The shoulder straps of a powered exoskeleton have webbing sewn along their front. On the chest, tools and loads rub against it. A small sewn-on piece must take that wear on each strap.

- Webbing: 45 mm wide; its full width is to be covered.
- A chest patch is sewn on just above. Below its edge, about 67 mm of webbing runs straight before it bends; the piece stays on this straight part.
- It must lie flat, follow the strap and take a seam round its edge.
- Corners must not catch or lift.
- It must suit the left and the right strap alike.
- Sweat, dust and some oil.
- Ten a year.

A wear patch should be as supple as what it protects, so this is a plain piece of 2 mm fabric. A laser cuts it from flat cloth without a die, which ten pieces a year would not repay.

It is 46 mm wide, half a millimetre over the webbing on each side, so the whole face is covered and little stands out to catch. Its length of 52 mm fits within the 67 mm of straight webbing, so it never has to bend with the strap's curve.

The corners have a 2 mm radius, because a sharp corner lifts first. There are no holes: the seam alone holds it. The shape is symmetrical, so one piece serves both straps.

The model, in OpenSCAD:

```openscad
// Strap flap.

$fn = 96;

WEB_T = 2;
STRAP_FLAP = [46, 52];  // sewn on the webbing below the chest patch
CORNER_R = 2;

module panel(size, radius) {
    offset(r = radius)
        square([size[0] - 2 * radius, size[1] - 2 * radius], center = true);
}

linear_extrude(height = WEB_T)
    panel(STRAP_FLAP, CORNER_R);
```
